At the tail of a quadcopter one piece has to hold two antennas and take the pull on the battery leads, 2,000 a year. The datum is the deck's surface midway between two round pillars, 5 mm thick and 25 mm high, at x = ±11.2 mm; a top plate covers them, and the deck ends 5 mm behind. The sleeved leads, 9.6 × 5.2 mm, come from the front with their centre 16 mm up and must turn upward through a notch in the top plate that begins 11 mm ahead of the datum. A cable tie, good for 80 N, will hold them. The video antenna's SMA socket has a 6.35 mm thread and an 8 mm hexagon, and must point back and 22 degrees up. The other antenna is a crosswise rod, 137 mm long and 4.5 mm thick in its middle 28 mm, to be kept well behind the deck and replaceable by hand. Its lead, up to 2.4 mm thick, runs forward from its middle, low over the deck, to a receiver 18 mm wide and 4.5 mm high, which lies on the deck from 5 to 16 mm ahead of the datum. A video transmitter, 29 mm wide and 9 mm high, ends 18.5 mm ahead of the datum. The part must clear both. Hard landings shake everything.

Shaking and a hand-fitted rod ask for something soft, so I mould it in polyurethane with walls of mostly 1.8 mm. At 2,000 a year a mould with one slide is worth having.

Two closed sleeves with a 4.8 mm bore stretch onto the 5 mm pillars, and the part fills the 25 mm between deck and top plate, so it needs no screws. Two curved cheeks join the sleeves to a waisted back.

Between the cheeks a saddle bends the leads upward on a 10.4 mm radius, which keeps them off the notch's edge. A horn ahead of it has a groove for the tie, so a pull ends in the pillars.

A hollow spine at the back ends in a slanted head, 2.5 mm thick, for the SMA socket. The channel inside narrows to about 8.3 mm there, which keeps the hexagon from turning while its nut is tightened.

Two prongs carry round clips 24 mm behind the datum. They open downward through a 3.8 mm mouth, so the rod snaps in with a thumb.

CAD program (FreeCAD, mm):

```python
"""Tail mount. A soft polyurethane moulding that grips the rear standoffs, carries both antennas and anchors the battery leads."""

import math
import FreeCAD as App
import Part
from FreeCAD import Vector

SIDES = (1, -1)
ARM_T = 5
DECK_T = 3
STANDOFF_L = 25
ARM_Z = 10
DECK_Z = ARM_Z + ARM_T
FLOOR_Z = DECK_Z + DECK_T
TOP_Z = FLOOR_Z + STANDOFF_L
TAB_PLAY = 0.1
TAIL_X = 11.2
TAIL_Y = 102
EDGE = 0.3
WRAP_W = 9.6
WRAP_T = 5.2
WRAP_Y, WRAP_Z, WRAP_R, WRAP_FLAT = 83, 34, 13, 7  # the sleeved leads, on the aircraft's axes: where their bend begins, its radius, and the level length ahead of it
TIE_W = 2.5
TIE_T = 1
TIE_PLAY = 0.2
TIE_Y, TIE_TOP = WRAP_Y - WRAP_FLAT / 2, TOP_Z - TIE_T - TIE_PLAY
MOUNT_H, MOUNT_WALL, MOUNT_ROUND, MOUNT_DRAFT = STANDOFF_L, 1.8, 1, 1.5
MOUNT_ROWS = [(16.6, 5.1), (16.8, 5.5), (16.7, 5.3), (16.5, 4.3), (16.3, 4), (16.1, 4.7), (15.9, 5.2), (15.6, 5)]
CHEEK_R, BELLY_Y, BELLY_Z, HAUNCH_R = 34, -7, 3, 4  # each cheek is an arc in plan
CHEEK_SWEEP, CHEEK_CHIN, CHEEK_FOOT = 30, -15, -11.5  # in side view its front edge sweeps back to the chin, and rounds into the foot
MOUNT_SLEEVE_D, MOUNT_BORE, MOUNT_LEAD_IN, ROOM_REACH = 7.8, 4.8, 0.4, 2.2  # the soft sleeves stretch onto the standoffs
SADDLE_Y, SADDLE_Z, SADDLE_R = WRAP_Y - TAIL_Y, WRAP_Z + WRAP_T / 2 - FLOOR_Z, WRAP_R - WRAP_T / 2
SADDLE_POCKET, SADDLE_POCKET_X = (7.8, 6), 8.6
SMA_Y = 6.5
SMA_Z = 20.5
SMA_LEAN = 22
SMA_AF = 8
SMA_PANEL = 2.5
SMA_HOLE = 6.5
SPINE_W, SPINE_ROOT_W, SPINE_Y, SPINE_R, CHANNEL_Y = 12, 14.5, 9, 3, 6.6  # a hollow spine up the back, whose slanted head carries the socket
TONGUE_W, PRONG_W, PRONG_T, PRONG_ROUND, PRONG_BLEND, PRONG_REST = 28, 6, 5, 1.8, 10, 5.5  # two prongs rest on the deck's end, then deepen
PRONG_CORE, PRONG_CORE_W = (6.5, 18.5), 2  # each is cored from below, between these centres
CLIP_Y, CLIP_Z, CLIP_D, DIPOLE_Z = 24, 2, 10.5, 1.3  # the dipole lies low in the two round clips
CLIP_BORE, CLIP_MOUTH, CLIP_THROAT, CLIP_LEAD_IN = 4.4, 3.8, 1.6, 20  # they open downward, with a lead-in of this angle
WEB_Z = 2.6
WEB_T = 1.8
WEB_END = 21


def mirrored(half):
    return half + [(-x, *rest) for x, *rest in reversed(half)]


def toward(start, end, distance):
    return start + (end - start).normalize() * distance


def arc(centre, start, end):
    """The shorter arc about centre."""
    middle = toward(centre, (start + end) * 0.5, (start - centre).Length)
    return Part.Arc(start, middle, end).toShape()


def across(edges, reach):
    """Extrudes a closed side view by reach to both sides."""
    face = Part.Face(Part.Wire(edges))
    face.translate(Vector(-reach, 0, 0))
    return face.extrude(Vector(2 * reach, 0, 0))


def rectangle(width, length, radius, x, y):
    """Corners (x, y, radius), anticlockwise, of a rectangle that starts at y."""
    return [(x + width / 2, y, radius), (x + width / 2, y + length, radius),
            (x - width / 2, y + length, radius), (x - width / 2, y, radius)]


def rounded(corners, z, inset=0):
    """The outline through anticlockwise corners (x, y, radius), moved inward by inset."""
    points = [Vector(x, y, z) for x, y, _ in corners]
    ends, arcs = [], []
    for i, corner in enumerate(points):
        a = (corner - points[i - 1]).normalize()
        b = (points[(i + 1) % len(points)] - corner).normalize()
        turn = a.getAngle(b)
        inward = (b - a) * (1 / math.sin(turn))
        tip = corner + inward * inset
        if corners[i][2]:
            radius = corners[i][2] - inset
            length = radius * math.tan(turn / 2)
            start, end = tip - a * length, tip + b * length
            arcs.append(arc(tip + inward * radius, start, end))
        else:
            start = end = tip
            arcs.append(None)
        ends.append((start, end))
    edges = []
    for i, (start, end) in enumerate(ends):
        if arcs[i]:
            edges.append(arcs[i])
        edges.append(Part.LineSegment(end, ends[(i + 1) % len(ends)][0]).toShape())
    return Part.Wire(edges)


def tapered(corners, z, height, taper):
    """Extrudes an outline from z by height, narrowing on the way."""
    inset = abs(height) * math.tan(math.radians(taper))
    return Part.makeLoft([rounded(corners, z), rounded(corners, z + height, inset)], True, True)


SMA_SEAT = App.Placement(Vector(0, SMA_Y, SMA_Z), App.Rotation(Vector(1, 0, 0), SMA_LEAN - 90))


def below_seat(shape, depth=0):
    """Keeps what lies under the socket's seat, or deeper."""
    block = Part.makeBox(2 * MOUNT_H, 2 * MOUNT_H, 2 * MOUNT_H, Vector(-MOUNT_H, -MOUNT_H, -depth))
    return shape.cut(block.transformed(SMA_SEAT.toMatrix()))


def mount_section(z, belly, reach, haunch=HAUNCH_R, sleeve=0):
    """The tail mount's plan at height z: two convex cheeks, rounded into the back. With sleeve: the room that the sleeves leave in it."""
    cheek = Vector(belly - CHEEK_R, BELLY_Y, z)
    front_y = SADDLE_Y - MOUNT_WALL
    front = Vector(cheek.x + math.sqrt(CHEEK_R ** 2 - (front_y - BELLY_Y) ** 2), front_y, z)
    inner, y = CHEEK_R - haunch, reach - haunch
    if sleeve:
        post, outer = Vector(TAIL_X, 0, z), sleeve / 2 + haunch
        span = (post - cheek).Length
        u = (post - cheek).normalize()
        along = (inner ** 2 - outer ** 2 + span ** 2) / (2 * span)
        side = cheek + u * along + Vector(u.y, -u.x, 0) * math.sqrt(inner ** 2 - along ** 2)
        rear = Vector(TAIL_X - math.sqrt(outer ** 2 - y ** 2), y, z)
        centres = [cheek, side, post, rear]
        points = [front, toward(cheek, side, CHEEK_R), toward(post, side, sleeve / 2), toward(post, rear, sleeve / 2)]
    else:
        rear = Vector(cheek.x + math.sqrt(inner ** 2 - (y - BELLY_Y) ** 2), y, z)
        centres = [cheek, rear]
        points = [front, toward(cheek, rear, CHEEK_R)]
    back = rear + Vector(0, haunch, 0)
    points.append(back)

    def flip(p):
        return Vector(-p.x, p.y, p.z)

    right = [arc(c, p, q) for c, p, q in zip(centres, points, points[1:])]
    left = [arc(flip(c), flip(q), flip(p)) for c, p, q in zip(centres, points, points[1:])]
    return Part.Wire([Part.LineSegment(flip(front), front).toShape()] + right
                     + [Part.LineSegment(back, flip(back)).toShape()] + left[::-1])


def mount_room():
    """The inside, which narrows upward with the cheeks."""
    (foot, _), (top, _), lean = MOUNT_ROWS[1], MOUNT_ROWS[-1], MOUNT_H * math.tan(math.radians(MOUNT_DRAFT / 2))
    return Part.makeLoft([mount_section(0, foot - MOUNT_WALL, ROOM_REACH, MOUNT_ROUND, MOUNT_SLEEVE_D),
                          mount_section(MOUNT_H, top - MOUNT_WALL + EDGE, ROOM_REACH - lean, MOUNT_ROUND, MOUNT_SLEEVE_D + 2 * lean)], True, True)


def cheek_front():
    """What is cut away ahead of the cheeks: their front edge runs from the saddle down to the chin, and into the foot."""
    start, chin, foot = Vector(0, SADDLE_Y - EDGE, SADDLE_Z), Vector(0, CHEEK_CHIN, BELLY_Z), Vector(0, CHEEK_FOOT, 0)
    chord = chin - start
    centre = (start + chin) * 0.5 + Vector(0, -chord.z, chord.y).normalize() * math.sqrt(CHEEK_SWEEP ** 2 - (chord.Length / 2) ** 2)
    normal, step = (centre - chin).normalize(), foot - chin
    foot_r = step.Length ** 2 / (2 * step.dot(normal))
    outline = Part.makePolygon([foot, Vector(0, -CHEEK_R, 0), Vector(0, -CHEEK_R, MOUNT_H), Vector(0, SADDLE_Y, MOUNT_H), start])
    return across([arc(centre, start, chin), arc(chin + normal * foot_r, chin, foot)] + outline.Edges, CHEEK_R)


def saddle_section(reach, inset=0):
    """In side view: level under the horn, then the curve round which the battery leads rise."""
    z, r, front = SADDLE_Z + SADDLE_R, SADDLE_R - inset, SADDLE_Y - 2 * SADDLE_R
    low, high = Vector(0, SADDLE_Y, z - r), Vector(0, SADDLE_Y, z + r)
    curve = Part.Arc(low, Vector(0, SADDLE_Y + r, z), high).toShape()
    outline = Part.makePolygon([high, Vector(0, front, z + r), Vector(0, front, z - r), low])
    return across([curve] + outline.Edges, reach)


def mount_saddle():
    """Spans the cheeks and keeps the battery leads off the plate's edge; they are tied to its horn"""
    height, front = MOUNT_H - SADDLE_Z, SADDLE_Y - WRAP_FLAT
    horn = tapered(rectangle(WRAP_W, WRAP_FLAT + MOUNT_WALL, MOUNT_ROUND, 0, front), SADDLE_Z, height, MOUNT_DRAFT)
    horn = horn.common(saddle_section(WRAP_W))
    plans = [rectangle(*SADDLE_POCKET, MOUNT_ROUND, s * SADDLE_POCKET_X, SADDLE_Y + MOUNT_WALL) for s in SIDES]
    plans.append(rectangle(WRAP_W - 2 * MOUNT_WALL, WRAP_FLAT + SADDLE_POCKET[1], MOUNT_ROUND, 0, front + MOUNT_WALL))
    limit = saddle_section(CHEEK_R, MOUNT_WALL)
    pockets = [tapered(plan, MOUNT_H, -height, MOUNT_DRAFT).common(limit) for plan in plans]
    return horn, pockets


def core_section(z, r):
    """The slot that cores a prong, at height z."""
    y0, y1 = PRONG_CORE
    a, b, c, d = Vector(r, y0, z), Vector(r, y1, z), Vector(-r, y1, z), Vector(-r, y0, z)
    return Part.Wire([Part.LineSegment(a, b).toShape(), Part.Arc(b, Vector(0, y1 + r, z), c).toShape(),
                      Part.LineSegment(c, d).toShape(), Part.Arc(d, Vector(0, y0 - r, z), a).toShape()])


def mount_prong():
    """Runs back from the foot and swells into a round clip."""
    clip, r = Vector(0, CLIP_Y, CLIP_Z), CLIP_D / 2
    rest = Vector(0, PRONG_REST, 0)
    along = (Vector(0, CLIP_Y, CLIP_Z - r + EDGE) - rest).normalize()
    down = Vector(0, along.z, -along.y)
    # centres of the blends: where the prong deepens, and under and over the clip's neck
    length = PRONG_BLEND * math.tan(along.getAngle(Vector(0, 1, 0)) / 2)
    knee = Vector(0, PRONG_REST - length, -PRONG_BLEND)
    depth = (rest - clip).dot(down) + PRONG_BLEND
    low = clip + down * depth - along * math.sqrt((r + PRONG_BLEND) ** 2 - depth ** 2)
    rise = PRONG_T + PRONG_BLEND - CLIP_Z
    high = clip + Vector(0, -math.sqrt((r + PRONG_BLEND) ** 2 - rise ** 2), rise)

    knee_a, knee_b = Vector(0, PRONG_REST - length, 0), rest + along * length
    low_a, low_b = low - down * PRONG_BLEND, toward(clip, low, r)
    high_a, high_b = toward(clip, high, r), high - Vector(0, 0, PRONG_BLEND)
    edges = [arc(knee, knee_a, knee_b),
             Part.LineSegment(knee_b, low_a).toShape(),
             arc(low, low_a, low_b),
             Part.Arc(low_b, clip + Vector(0, r, 0), high_a).toShape(),
             arc(high, high_a, high_b)]
    edges += Part.makePolygon([high_b, Vector(0, 0, PRONG_T), Vector(0, 0, 0), knee_a]).Edges
    prong = across(edges, PRONG_W / 2)
    prong = prong.makeFillet(PRONG_ROUND, [e for e in prong.Edges if abs(e.CenterOfMass.x) > PRONG_W / 4 and e.CenterOfMass.y > 1])
    flare = CLIP_D / 2 * math.tan(math.radians(MOUNT_DRAFT))
    core = Part.makeLoft([core_section(WEB_Z, PRONG_CORE_W / 2),
                          core_section(WEB_Z - CLIP_D / 2, PRONG_CORE_W / 2 + flare)], True, True)
    return prong.cut(core)


def mount_spine():
    """The spine and the channel in it, whose walls keep the socket's hexagon from turning"""
    plan = mirrored([(SPINE_ROOT_W / 2, 0, 0), (SPINE_W / 2, SPINE_Y, SPINE_R)])
    spine = below_seat(tapered(plan, WEB_Z, MOUNT_H - WEB_Z, MOUNT_DRAFT / 2))
    plan = rectangle(SMA_AF + 2 * (TAB_PLAY + EDGE), 2 * CHANNEL_Y, MOUNT_ROUND, 0, -CHANNEL_Y)
    channel = below_seat(tapered(plan, 0, MOUNT_H, MOUNT_DRAFT / 2), SMA_PANEL)
    return spine, channel


prong, (horn, pockets), (spine, channel) = mount_prong(), mount_saddle(), mount_spine()
drop = SMA_PANEL * math.tan(math.radians(SMA_LEAN))
room = mount_room().cut(saddle_section(CHEEK_R))

mount = Part.makeLoft([mount_section(MOUNT_H * k / (len(MOUNT_ROWS) - 1), *row) for k, row in enumerate(MOUNT_ROWS)], True, False, False, 8)
mount = mount.makeFillet(MOUNT_ROUND, [e for e in mount.Edges if e.CenterOfMass.z > MOUNT_H - 0.1 and e.CenterOfMass.y > SADDLE_Y])
mount = mount.cut(cheek_front())
mount = mount.fuse([horn, spine]).removeSplitter()
prongs = [prong.translated(Vector(s * (TONGUE_W - PRONG_W) / 2, 0, 0)) for s in SIDES]
web = Part.makeBox(TONGUE_W - PRONG_W, WEB_END, WEB_T, Vector(-(TONGUE_W - PRONG_W) / 2, 0, WEB_Z))
mount = mount.fuse(prongs + [web]).removeSplitter()
mount = mount.cut([room, *pockets, channel])

tie_w = TIE_W + 2 * TIE_PLAY
mount = mount.cut(Part.makeBox(WRAP_W, tie_w, 2 * TIE_T, Vector(-WRAP_W / 2, TIE_Y - TAIL_Y - tie_w / 2, TIE_TOP - FLOOR_Z)))  # groove for the cable tie

# the hole's floor is level, so that its pin draws straight back
hole = Part.Circle(Vector(0, 0, -SMA_PANEL), Vector(0, 0, 1), SMA_HOLE / 2)
mouth = Part.Ellipse(Vector(0, drop / 2 + (SMA_HOLE + drop) / 2 + TAB_PLAY, 0),
                     Vector(-SMA_HOLE / 2 - TAB_PLAY, drop / 2, 0),
                     Vector(0, drop / 2, 0))
socket = Part.makeLoft([Part.Wire([hole.toShape()]), Part.Wire([mouth.toShape()])], True, True)
mount = mount.cut(socket.transformed(SMA_SEAT.toMatrix()))

bore = Part.makeCylinder(CLIP_BORE / 2, TONGUE_W, Vector(-TONGUE_W / 2, CLIP_Y, DIPOLE_Z), Vector(1, 0, 0))
flare = CLIP_MOUTH / 2 + CLIP_D / 2 * math.tan(math.radians(CLIP_LEAD_IN))
opening = mirrored([(flare, -CLIP_THROAT - CLIP_D / 2), (CLIP_MOUTH / 2, -CLIP_THROAT), (CLIP_MOUTH / 2, 0)])
opening = [Vector(0, CLIP_Y + y, DIPOLE_Z + z) for y, z in opening]
slit = across(Part.makePolygon(opening + opening[:1]).Edges, TONGUE_W / 2)
mount = mount.cut(bore.fuse(slit))

for s in SIDES:
    sink_r = MOUNT_BORE / 2 + MOUNT_LEAD_IN
    standoff = Part.makeCylinder(MOUNT_BORE / 2, 2 * MOUNT_H, Vector(s * TAIL_X, 0, 0))
    lead_in = Part.makeCone(sink_r, 0, sink_r, Vector(s * TAIL_X, 0, 0))
    mount = mount.cut(standoff.fuse(lead_in))

result = mount.removeSplitter()
Part.show(result)
```
